The tool flange of a welding robot turns in a slim crossed roller bearing, set in the end of an aluminium gear case. The bearing must be held in, and the grease kept behind it.

- Bearing 60 × 76 × 8 mm. Its outer ring stands 0.04 to 0.24 mm proud of the case and must always be clamped.
- Six M3 threads on an 85 mm circle, evenly spaced, the first 30° from the direction in which the case reaches 62 mm.
- Case end: a rounded outline about 109 × 94 mm, reaching 62 mm from the axis on one side and 47 mm on the others.
- Shaft seal 65 × 73 × 4 mm, pressed in from outside.
- The turning flange, Ø72, begins 6 mm outside the bearing's face.
- Peak tilting moment 34 N m.
- A 3 mm gauge blade must find the flange's zero position against this part. The flange has a 3 mm notch in its rim, which at zero stands 90° clockwise from the 62 mm side, seen from outside.
- Spatter outside; 800 a year.

Six millimetres are free under the flange, and the seal takes four. A plate 5 mm thick holds the seal and runs 1 mm clear of the flange.

The bore is 71 mm, so the plate overlaps the bearing's outer ring by 2.5 mm. The seal's 73 mm seat is 4 mm deep and leaves a 1 mm ledge as its stop. The plate rests on the proud ring and not on the case, so the screws always clamp the bearing.

At 34 N m the most loaded screw sees 4 × 34 / (6 × 0.085) = 267 N, which is little for an M3. The screw heads lie outside the flange's rim.

The outline follows the case, so no edge catches spatter. It is laser-cut from 6061-T6. The seal's seat, the holes and a notch 3 mm wide and 1 mm deep for the gauge blade are then milled in one set-up. Anodising protects the face.

The notch stands 60° clockwise from the 62 mm side, midway between two screws, and runs from 39 mm off the axis out to the rim at 49 mm. At 90°, in line with the flange's notch, it would run straight through a screw hole, and the screw's 5.5 mm head would leave only 1.75 mm of it open at the rim, so the blade couldn't enter.

The flange's designer is therefore asked to turn the flange's notch 30° toward the 62 mm side, from 90° to 60°, and to leave the flange's holes where they are. Until that is done the two notches don't line up at zero, and the blade can't find it.

The part in build123d (millimetres):

```python
"""Bearing retainer."""

import math
from collections import namedtuple
from build123d import *

Bore = namedtuple("Bore", "face d depth spots over lead", defaults=([(0, 0)], 0, 0))
Tap = namedtuple("Tap", "face m depth spots through fine", defaults=([(0, 0)], False, 0))
Pocket = namedtuple("Pocket", "face length width corner depth over", defaults=(0, 0))
Slot = namedtuple("Slot", "face length width depth over", defaults=(0,))
Bearing = namedtuple("Bearing", "bore outside width")


def facing(normal, x=0, y=0, z=0):
    """The plane through (x, y, z) that looks along the normal."""
    return Plane((x, y, z), x_dir=(0, 1, 0) if normal[0] else (1, 0, 0), z_dir=normal)


def spun(face, angle=0, x=0, y=0):
    """The plane turned about its normal, then shifted along itself."""
    return Plane(face.location * Rot(0, 0, angle) * Pos(x, y))


def polar(radius, angle):
    return radius * math.cos(math.radians(angle)), radius * math.sin(math.radians(angle))


def ring(circle, count, start=0):
    return [polar(circle / 2, start + k * 360 / count) for k in range(count)]


def corners(length, width):
    return [(length / 2, width / 2), (-length / 2, width / 2), (-length / 2, -width / 2), (length / 2, -width / 2)]


UP = (0, 0, 1)
FRONT = (1, 0, 0)
PITCH = {3: 0.5, 4: 0.7, 5: 0.8, 6: 1, 8: 1.25, 10: 1.5, 12: 1.75, 16: 2}
CLEAR = {3: 3.4, 4: 4.5, 5: 5.5, 6: 6.6, 8: 9, 10: 11, 16: 18}
DRAFT = 1.5
LEAD = 0.5  # lead-in chamfer of seats and spigots
ROLLER_BEARING = Bearing(60, 76, 8)
FLANGE_SEAL = Bearing(65, 73, 4)
WRIST_SOLE = 80
WRIST_RIM = WRIST_SOLE - 0.2  # the bearing stands proud of it, so that the retainer clamps the outer ring
BEVEL_OUT = 62
WRIST = [(-15, -15, 32), (8, -15, 32), (BEVEL_OUT - 12, -17, 12), (BEVEL_OUT - 12, 17, 12), (8, 15, 32), (-15, 15, 32)]
RETAINER_T = 5
ROLLER_X = WRIST_SOLE - ROLLER_BEARING.width
ROLLER_SEAT = Bore(facing(FRONT, WRIST_RIM), ROLLER_BEARING.outside, WRIST_RIM - ROLLER_X, lead=LEAD)
RETAINER_TAPS = Tap(ROLLER_SEAT.face, 3, 8, ring(85, 6, 30))
RETAINER_BORE = Bore(facing(UP, z=RETAINER_T), 71, RETAINER_T)
RETAINER_SEAT = Bore(RETAINER_BORE.face, FLANGE_SEAL.outside, FLANGE_SEAL.width, lead=0.3)
RETAINER_HOLES = Bore(RETAINER_BORE.face, CLEAR[3], RETAINER_T, RETAINER_TAPS.spots)
J6_ZERO_FIXED = Slot(spun(RETAINER_BORE.face, -60, 46), 14, 3, 1)  # midway between two screws, whose heads would keep the gauge blade out


def contour(circles, grow=0):
    """The face inside a chain of arcs (x, y, radius) and their tangents, anticlockwise; a negative radius is hollow."""
    rounds = [(Vector(x, y), radius + grow) for x, y, radius in circles]
    runs = []
    for (a, ra), (b, rb) in zip(rounds, rounds[1:] + rounds[:1]):
        out = Vector(polar(1, math.degrees(math.atan2((b - a).Y, (b - a).X) - math.acos((ra - rb) / (b - a).length))))
        runs.append((a + out * ra, b + out * rb))
    edges = []
    for (start, end), (after, _) in zip(runs, runs[1:] + runs[:1]):
        edges += [Edge.make_line(start, end), Edge.make_tangent_arc(end, end - start, after)]
    return Face(Wire(edges))


def oblong(x, y, length, width, radius):
    """The chain of a rectangle with round corners."""
    return [(x + u, y + v, radius) for u, v in corners(length - 2 * radius, width - 2 * radius)]


def slab(circles, plane, depth, edge=0, grow=0, draft=DRAFT):
    """A contour drawn out from a plane with draft (backward if depth is negative), its far edge rounded."""
    with BuildPart() as body:
        extrude(contour(circles, grow), amount=abs(depth), dir=UP, taper=draft)
        if edge:
            fillet(body.faces().sort_by(Axis.Z)[-1].edges(), edge)
    solid = body.part.solid()
    return (solid if depth > 0 else solid.mirror(Plane.XY)).transform_shape(plane.reverse_transform)


def turned(profile, plane=Plane.XY):
    """A profile of (radius, height) or (radius, height, fillet) revolved about the plane's normal."""
    with BuildPart() as body:
        with BuildSketch(Plane.XZ) as section:
            Polygon(*[point[:2] for point in profile], align=None)
            for r, z, blend in (point for point in profile if len(point) == 3):
                fillet(section.vertices().sort_by_distance((r, z, 0))[0], blend)
        revolve(axis=Axis.Z)
    return body.part.solid().transform_shape(plane.reverse_transform)


def removed(feature):
    """The solids that a machined feature takes away."""
    if isinstance(feature, Pocket):
        return [slab(oblong(0, 0, feature.length, feature.width, feature.corner), feature.face.offset(-feature.depth), feature.depth + feature.over, draft=0)]
    if isinstance(feature, Slot):
        with BuildPart() as tool:
            with BuildSketch(feature.face.offset(feature.over)):
                SlotOverall(feature.length, feature.width)
            extrude(amount=-feature.over - feature.depth)
        return [tool.part]
    if isinstance(feature, Tap):
        pitch = feature.fine or PITCH[feature.m]
        core, floor = (feature.m - pitch) / 2, -feature.depth - 3 * pitch
        end = [(feature.m / 2, floor)] if feature.through else [(feature.m / 2, -feature.depth), (core, -feature.depth), (core, floor)]
        profile = [(0, 1), (feature.m / 2, 1), *end, (0, floor)]
    else:
        r, lead = feature.d / 2, feature.lead
        mouth = [(r + lead, feature.over), *([(r + lead, 0)] if feature.over else []), (r, -lead)] if lead else [(r, feature.over)]
        profile = [(0, feature.over), *mouth, (r, -feature.depth), (0, -feature.depth)]
    tool = turned(profile)
    return [tool.moved(feature.face.location * Pos(*spot)) for spot in feature.spots]


def cut(*features):
    """Machines the features into the piece that is being built."""
    for feature in features:
        add(removed(feature), mode=Mode.SUBTRACT)


with BuildPart() as plate:
    extrude(contour(WRIST), amount=RETAINER_T, dir=UP)
    cut(RETAINER_BORE, RETAINER_SEAT, RETAINER_HOLES, J6_ZERO_FIXED)

result = plate.part
```
